The left tail fin of a red and black toy robot is there for looks: a light, curved, pointed shape at least 50 mm long. It pushes onto two parallel pins that stand 16 mm apart along its arm, with bodies of 4.8 mm, collars of 5.35 mm and sprung lips that catch about 7 mm from the middle of their collars, and it must come off again by hand. Children will handle it, and the floor can press on it with up to the robot's 11 N; one left-hand fin is needed a year.

A thin shell gives the shape and a solid bar takes the pins. The shell is a curved skin, 1.6 mm thick along its straight edge and thinning to 1.2 mm at the edge opposite, 58 mm long, which narrows from 23 mm at its base to a point. The bar runs along the straight edge and stops 18 mm short of the tip, which stays light.

Three holes, 8 mm apart, pass through the bar, and the outer two take the pins. The bar's inner face lies 7 mm from the middle of the collars, so the lips snap behind it. A recess at each outer mouth takes the collar.

The base carries a row of three round holes and one more above it, and another hole goes through the skin. Of those in the base only the middle one of the row goes through; the others are 6.6 mm deep, too shallow for such a pin.

Sintered from red-dyed PA12, the hollow skin needs neither draft nor supports. The pin holes are sintered with 0.3 mm of stock on their walls and then drilled at 4.9 mm; the nylon closes behind the drill, to 4.85 mm at the least.

CAD program (build123d, mm):

```python
"""Fin left. x runs from the base to the tip, y toward the straight edge, z outward.

The pins lie along y at x = 16 and 32, z = 8, with the middle of their collars at y = 4.
"""

from functools import cache
from build123d import *

M = 8
THICK, WIDE = 7.8, 7.4  # the base along its holes; twice the way from an end hole's middle to the edge
HOLE, RECESS, RECESS_DEEP = 4.9, 6.2, 0.95
SPRING_BACK = 0.05  # nylon closes by up to this behind a drill
BORE = HOLE - SPRING_BACK  # a drilled hole is drawn at this, its low limit; it is gauged +0.1 / 0
LEDGE = 5.5  # a recess narrows to a flat floor of this size, which leaves the wall that sintered powder needs
POCKET_WIDE, POCKET_RING, POCKET_DEEP = 5.3, 7.3, 1.2  # between two holes; they are shallow
SKIN = 1.6
SEAT = THICK / 2 - RECESS_DEEP  # from the middle of a hole to the floor of its recess
UP = (Align.CENTER, Align.CENTER, Align.MIN)
U, V, W = Vector(1, 0, 0), Vector(0, 1, 0), Vector(0, 0, 1)


def at(u=0, v=0, w=0, z=W, x=None):
    """A place, with the piece's z and x along the given directions."""
    return Location(Plane((u, v, w), x or (V if abs(z.X) > 0.9 else U), z))


def turned(*points):
    """A round body from its half section, (radius, z)."""
    with BuildPart() as body:
        with BuildSketch(Plane.XZ):
            with BuildLine():
                Polyline(*points, close=True)
            make_face()
        revolve(axis=Axis.Z)
    return body.part


def mouth():
    """The half section of a recess, from the hole outward: the floor that collar and lips bear on, and a lead-in."""
    return [(BORE / 2, SEAT), (LEDGE / 2, SEAT), (RECESS / 2, M / 2 + 0.2)]


@cache
def side_hole(deep):
    """A round hole with one recess, from a mouth 4 above z = 0."""
    return turned((0, M / 2 - deep), (BORE / 2, M / 2 - deep), *mouth(), (0, M / 2 + 0.2))


@cache
def pocket():
    """The waisted pocket between two holes that lie along x, in the face at z = THICK / 2."""
    with BuildPart() as core:
        with BuildSketch(Plane.XY.offset(M / 2)):
            Rectangle(M / 2 + 1, POCKET_WIDE)
            with GridLocations(M, 0, 2, 1):
                Circle(POCKET_RING / 2, mode=Mode.SUBTRACT)
        extrude(amount=-POCKET_DEEP - 0.1)
    return core.part


def handed(part, side):
    """The left-hand piece (1), or its mirror image (-1)."""
    with BuildPart() as piece:
        add(part)
        if side < 0:
            mirror(about=Plane.XY, mode=Mode.REPLACE)
    return piece.part


SMALL_CROWN = ((WIDE / 2, 11.7), (-9, 10.3), (-19.7, 2.6))
BLIND = 6.7
BAR_IN = -3  # the inner face of the bar along the straight edge


def under(crown, less=0.0, reach=100):
    """The section below a fairing's curved face, lowered by less at the straight edge and by 13% more at the low one."""
    points = [(y, z - less * (1 + k * k / 30)) for k, (y, z) in enumerate(crown)]
    (y0, z0), (y1, z1) = points[0], points[-1]
    with BuildSketch(Plane.YZ) as section:
        with BuildLine():
            ThreePointArc(*points)
            Polyline((y1, z1), (y1 - reach, z1), (y1 - reach, -reach), (y0 + reach, -reach), (y0 + reach, z0), (y0, z0))
        make_face()
    return section.sketch


def fairing_rows(crown):
    """How many holes the row in its base has."""
    return round((-WIDE / 2 - crown[-1][0]) / M) + 1


def fairing_base_holes(crown):
    """The holes in the base, the pockets between them, and the hollow under the skin."""
    rows = fairing_rows(crown)
    with BuildSketch(Plane.YZ.offset(-M / 2)) as lens:
        with Locations((-4.4, 4.2)):
            Rectangle(5.5 * rows - 5.4, 10, align=(Align.MAX, Align.MIN))
        add(Plane.YZ.to_local_coords(under(crown, SKIN + 0.05)), mode=Mode.INTERSECT)
    with BuildPart() as hollow:
        extrude(lens.sketch, amount=THICK - 1.3, dir=(1, 0, 0))
    return [*(at(0, -k * M, 0, -U) * side_hole(M if 0 < k < rows - 1 else BLIND) for k in range(rows)),
            *(at(0, -k * M - M / 2, 0, -U) * pocket() for k in range(rows - 1)), at(0, 0, M, -U) * side_hole(BLIND), hollow.part]


def fairing_eye(crown):
    """The pin hole through the skin; the floor of its outer recess lies wholly below the curved face."""
    floor = SEAT - 0.35
    recess = [(BORE / 2, floor), (LEDGE / 2 - 0.04, floor), (LEDGE / 2 + 0.3, 1.5 * M), (0, 1.5 * M)]
    return Pos(M, M - fairing_rows(crown) * M) * turned((0, -M / 2 - 0.2), *((r, -z) for r, z in reversed(mouth())), *recess)


def fairing(side, crown, edge, bar_end, holes, lugs=()):
    """A curved skin with a row of holes at its base and a bar along its straight edge."""
    base, top, low, high = -THICK / 2, WIDE / 2, crown[-1][0], 13
    last = M - fairing_rows(crown) * M

    def block(x0, x1, y0, floor):
        with BuildSketch(Plane.XY.offset(high)) as plan:
            Polygon((x0, y0), (x1, y0), (x1, top + 2), (x0, top + 2), align=None)
        return plan.sketch, high - floor

    with BuildPart() as part:
        with BuildSketch() as plan:
            Polygon((base - 2, top + 2), (base - 2, edge[-1][1]), *reversed(edge), (edge[0][0], top + 2), align=None)
        extrude(plan.sketch, amount=high)
        extrude(under(crown, SKIN), amount=100, both=True, mode=Mode.SUBTRACT)
        for plan, deep in (block(base - 2, -base, low - 2, -WIDE / 2), block(base - 2, bar_end, BAR_IN, M - WIDE / 2),
                           *(block(x - M / 2 - 1, x + THICK / 2, BAR_IN + 0.02, -WIDE / 2) for x in lugs)):
            extrude(plan, amount=deep, dir=(0, 0, -1))
        with Locations((M, last, -WIDE / 2)):
            Cylinder(WIDE / 2 + 0.1, high + WIDE / 2, align=UP)
        with BuildSketch(Plane.YZ.offset(base)) as section:
            with BuildLine():
                ThreePointArc(*crown)
                Polyline(crown[-1], (low + 0.03, 0), (low + 0.03, -WIDE / 2), (top, -WIDE / 2), crown[0])
            make_face()
        extrude(section.sketch, amount=100, dir=(1, 0, 0), mode=Mode.INTERSECT)
        with BuildSketch(Plane.YZ) as corner:
            with BuildLine():
                RadiusArc((low + 0.03, 0), (last + 0.03, -WIDE / 2), -WIDE / 2)
                Polyline((last + 0.03, -WIDE / 2), (last, -M), (low - 1, -M), (low - 1, 0), (low + 0.03, 0))
            make_face()
        extrude(corner.sketch, amount=M / 2, both=True, mode=Mode.SUBTRACT)
        add(fairing_base_holes(crown), mode=Mode.SUBTRACT)
        add([at(x, 0, z, V) * side_hole(M) for xs, z in ((holes, M), (lugs, 0)) for x in xs], mode=Mode.SUBTRACT)
        add(fairing_eye(crown), mode=Mode.SUBTRACT)
    return handed(part.part, side)


EYE = dict(crown=SMALL_CROWN, edge=[(33.5, 3.7), (34, -1), (22, -16.5), (4, -19.5)], bar_end=28, holes=(M, 2 * M, 3 * M))
FIN = dict(EYE, edge=[(52, 3.7), (54, -1), (42, -14), (4, -19.5)], bar_end=36, holes=(2 * M, 3 * M, 4 * M))
side = 1

result = fairing(side, **FIN)
```
